Our trunking has two tiers of busbars, one above the other. Each tier is closed towards the other by one of these parts, and the two then lie back to back and are bolted together, so that a tier can be built and tested alone. The tiers' side walls leave 6 mm between them for the pair.

Datum is the centre of the face that meets the other tier. On the opposite face lie the flanges of two side walls, 825 mm long, from 11.25 to 44 mm either side of the centreline. They're fixed at ±32 mm, 120 and 360 mm from mid-length, with up to 3.1 kN sideways on each point in a short circuit. The trunking is 130 mm wide, and outside the flanges there's free room for bolts. Drips from above must find a way down. We need 2,000 a year.

Half of the 6 mm gives a 3 mm web, and the constant section suits an extrusion in 6063-T6, cut to the walls' 825 mm. Each edge has a lip 12 mm high with a small return, which stiffens the strip outside the flanges. The lips point away from the meeting face, so that face stays flat.

For the same reason the eight fixing holes, 6.6 mm, are countersunk to 10.4 mm from the meeting face: a raised head would hold the tiers apart. The sideways pull is small for the web: 3.1 kN over a 240 mm pitch of 3 mm metal is about 4 MPa.

The tiers are bolted through four 6.6 mm holes at ±52 mm, 357 mm from mid-length, in the free strip between flange and lip. Four 12 mm holes at ±52, nearer the ends, let water through.

The part in build123d (millimetres):

```python
"""Middle rail."""

from build123d import *

WIDTH = 130
LENGTH = 830
WALL = 3
EDGE_R = 0.5
HOOK_W, HOOK_H = 2, 2.5  # return at the tip of each lip
MIDDLE_LIP = 12
END_GAP = 2.5  # the rail stops short of LENGTH by this at each end, level with the side walls
BLOCK_W = 25
SCREW_HOLE = 6.6
RIVET_HOLE = 6.6
RIVET_SINK_D = 10.4
RIVET_X, RIVET_PITCH, RIVET_COUNT = 32, 240, 4
OPEN_HOLE = 12  # drains the rails; the section is lifted in slings round its housing
HOLE_X = 52
INNER_HOLE_Y = LENGTH / 2 - 58
BODY_L = LENGTH - 2 * END_GAP
BLOCK_Y = (LENGTH - BLOCK_W) / 2
RIVET_Y = [(i - (RIVET_COUNT - 1) / 2) * RIVET_PITCH for i in range(RIVET_COUNT)]
RIVETS = [(s * RIVET_X, y) for s in (-1, 1) for y in RIVET_Y]
END_HOLES = [(s * HOLE_X, e * BLOCK_Y) for e in (-1, 1) for s in (-1, 1)]
INNER_HOLES = [(s * HOLE_X, e * INNER_HOLE_Y) for e in (-1, 1) for s in (-1, 1)]
MIDDLE_HOLES = [(OPEN_HOLE, END_HOLES), (SCREW_HOLE, INNER_HOLES)]
MIDDLE_OUTSIDE = Pos()
LOW_LEFT = (Align.MIN, Align.MIN)
LOW_RIGHT = (Align.MAX, Align.MIN)


def rail_section(lip, above):
    """A web under z = 0 with a hooked lip at each edge, `lip` high, of which `above` lies over z = 0."""
    with BuildSketch() as section:
        with Locations((0, -WALL)):
            Rectangle(WIDTH / 2, WALL, align=LOW_LEFT)
        with Locations((WIDTH / 2, above - lip)):
            Rectangle(WALL, lip, align=LOW_RIGHT)
            Rectangle(WALL + HOOK_W, HOOK_H, align=LOW_RIGHT)
        mirror(about=Plane.YZ)
        fillet(section.vertices(), EDGE_R)
    return section.sketch


def middle_section():
    return rail_section(MIDDLE_LIP, 0)


def profile(section, length, holes):
    """An extrusion along y, drilled along z."""
    with BuildPart() as part:
        with BuildSketch(Plane.XZ):
            add(section)
        extrude(amount=length / 2, both=True)
        for d, places in holes:
            with Locations(*places):
                Hole(d / 2)
    return part.part


section = middle_section()
length = BODY_L
holes = MIDDLE_HOLES
outside = MIDDLE_OUTSIDE

with BuildPart() as part:
    add(profile(section, length, holes))
    with Locations(outside), Locations(*RIVETS):
        CounterSinkHole(RIVET_HOLE / 2, RIVET_SINK_D / 2, counter_sink_angle=90)

result = part.part
```
